At the front of a machine stand this member joins two legs whose facing sides are 1,840 mm apart and 150 mm deep, and a hollow beam 150 mm square butts against the middle of its inner side. With x along it from the middle and y pointing into the stand, its outer side needs two openings for inspection and cleaning at x ±495, each under a cover with M4 screws 54 mm to either side and at 0 and ±18 mm in height, and its top needs M5 fixing points for later accessories at (±440, ±45), (-195, -30) and (0, -30). Moving masses push the stand sideways with 800 N, 391 mm above the tie's axis, which lies 195 mm above the floor; 30 are made a year.

A 150 mm square hollow section with a 6 mm wall matches both the legs' sides and the beam behind. It is S235, sawn to 1,840 mm, and welds to its neighbours without end plates.

The feet hold against the side push at the floor, so it makes 800 N x (391 + 195) mm = 469 N m. Even if one end took it all, the section modulus of about 155,000 mm³ keeps the stress near 3 MPa. That leaves ample room for the two openings, 90 x 36 mm with 10 mm corners, which lie at mid-height where bending stress is lowest.

The cover screws and the six M5 points are threaded straight into the 6 mm wall. An 8 mm hole in the middle of the inner wall vents the tie into the hollow beam.

The model, in FreeCAD:

```python
"""End tie. The hole in the back wall vents the tie into the hollow beam behind it."""

import FreeCAD as App
import Part
from FreeCAD import Vector

LEG_X = 1020
LEG_W = 200
TUBE = 150
WALL = 6
TUBE_R = 9
COVER_X = 495
HAND_W, HAND_H, HAND_R = 90, 36, 10
VENT_D = 8
COVER_SCREWS = [(x, z) for x in (-54, 54) for z in (-18, 0, 18)]
SPARE_TAPS = [(x, y) for x in (-440, 440) for y in (-45, 45)] + [(-195, -30), (0, -30)]
END_TIE_L = 2 * LEG_X - LEG_W
FRONT_TIE_TAPS = [Vector(x, y, TUBE / 2) for x, y in SPARE_TAPS]


def rounded_rectangle(width, height, radius):
    """A face in XY, centred on the origin."""
    x, y = width / 2, height / 2
    i, j = x - radius, y - radius
    up = Vector(0, 0, 1)
    return Part.Face(Part.Wire([
        Part.makeLine(Vector(x, -j, 0), Vector(x, j, 0)),
        Part.makeCircle(radius, Vector(i, j, 0), up, 0, 90),
        Part.makeLine(Vector(i, y, 0), Vector(-i, y, 0)),
        Part.makeCircle(radius, Vector(-i, j, 0), up, 90, 180),
        Part.makeLine(Vector(-x, j, 0), Vector(-x, -j, 0)),
        Part.makeCircle(radius, Vector(-i, -j, 0), up, 180, 270),
        Part.makeLine(Vector(-i, -y, 0), Vector(i, -y, 0)),
        Part.makeCircle(radius, Vector(i, -j, 0), up, 270, 360),
    ]))


def tube_section(width):
    """EN 10210 hollow section."""
    outer = rounded_rectangle(width, TUBE, TUBE_R)
    inner = rounded_rectangle(width - 2 * WALL, TUBE - 2 * WALL, TUBE_R - WALL)
    return outer.cut(inner).Faces[0]


def make_tie(length, hole, mouths):
    """A tube along x with holes in its walls."""
    section = tube_section(TUBE).rotated(Vector(0, 0, 0), Vector(0, 1, 0), 90)
    tube = section.translated(Vector(-length / 2, 0, 0)).extrude(Vector(length, 0, 0))
    return tube.cut([Part.makeCylinder(hole / 2, WALL, mouth, Vector(0, 0, -1)) for mouth in mouths])


tie = make_tie(END_TIE_L, 5, FRONT_TIE_TAPS)

hand_hole = rounded_rectangle(HAND_W, HAND_H, HAND_R)
hand_hole = hand_hole.rotated(Vector(0, 0, 0), Vector(1, 0, 0), 90).extrude(Vector(0, -TUBE, 0))
cuts = []
for cover_x in (-COVER_X, COVER_X):
    cuts.append(hand_hole.translated(Vector(cover_x, 0, 0)))
    for x, z in COVER_SCREWS:
        cuts.append(Part.makeCylinder(4 / 2, TUBE, Vector(cover_x + x, 0, z), Vector(0, -1, 0)))
cuts.append(Part.makeCylinder(VENT_D / 2, WALL, Vector(0, TUBE / 2, 0), Vector(0, -1, 0)))

result = tie.cut(cuts)
Part.show(result)
```
